Electrical sockets on a survey boat's deck must keep out water to IP67. Each has a flange 32 mm square on top of a round tail of 19 mm, which drops through a 19.5 mm hole in the plastic deck. Four M3 inserts, closed-end rivet nuts with a seal under the head, stand on a 24 mm square about the same centre. Their heads are 7 mm across and 1.2 mm high, and the flange is screwed down until it rests on them. Design the seal between flange and deck. It sees sun, silt and fresh water for years. With four sockets to a boat, 600 are needed a year.

The heads fix the gap at 1.2 mm. A 1.5 mm sheet is then squeezed by 20%, enough for solid rubber to seal and not so much that it takes a lasting set. EPDM stands sun and water.

The shape is a plain ring, cut from sheet. A square gasket would need four holes, each a way round for water. The ring leaves the inserts outside it, in the wet; their closed ends and the seals under their heads keep water out there. The heads' inner edges lie 13.5 mm from the centre, so a ring of 26 mm outside fits between them with 0.5 mm to spare as it is laid. Squeezed, it keeps its volume and spreads by about 0.7 mm, so it comes to touch the heads' sides; between them its edge is free to bulge. Its bore is 19 mm, snug on the tail, which centres it during assembly.

Beyond the deck's hole 3.2 mm of rubber bears all round. The ring's area is about 250 mm²; at roughly 1 MPa it asks some 60 N of each M3 screw.

CAD program (FreeCAD, mm):

```python
"""Socket gasket."""

import FreeCAD as App
import Part
from FreeCAD import Vector

GASKET = 1.5
SOCKET_TAIL = 19
thickness = GASKET
length = SOCKET_TAIL + 7

body = Part.makeCylinder(length / 2, thickness)
hole = Part.makeCylinder(SOCKET_TAIL / 2, thickness + 2, Vector(0, 0, -1))

result = body.cut(hole)
Part.show(result)
```
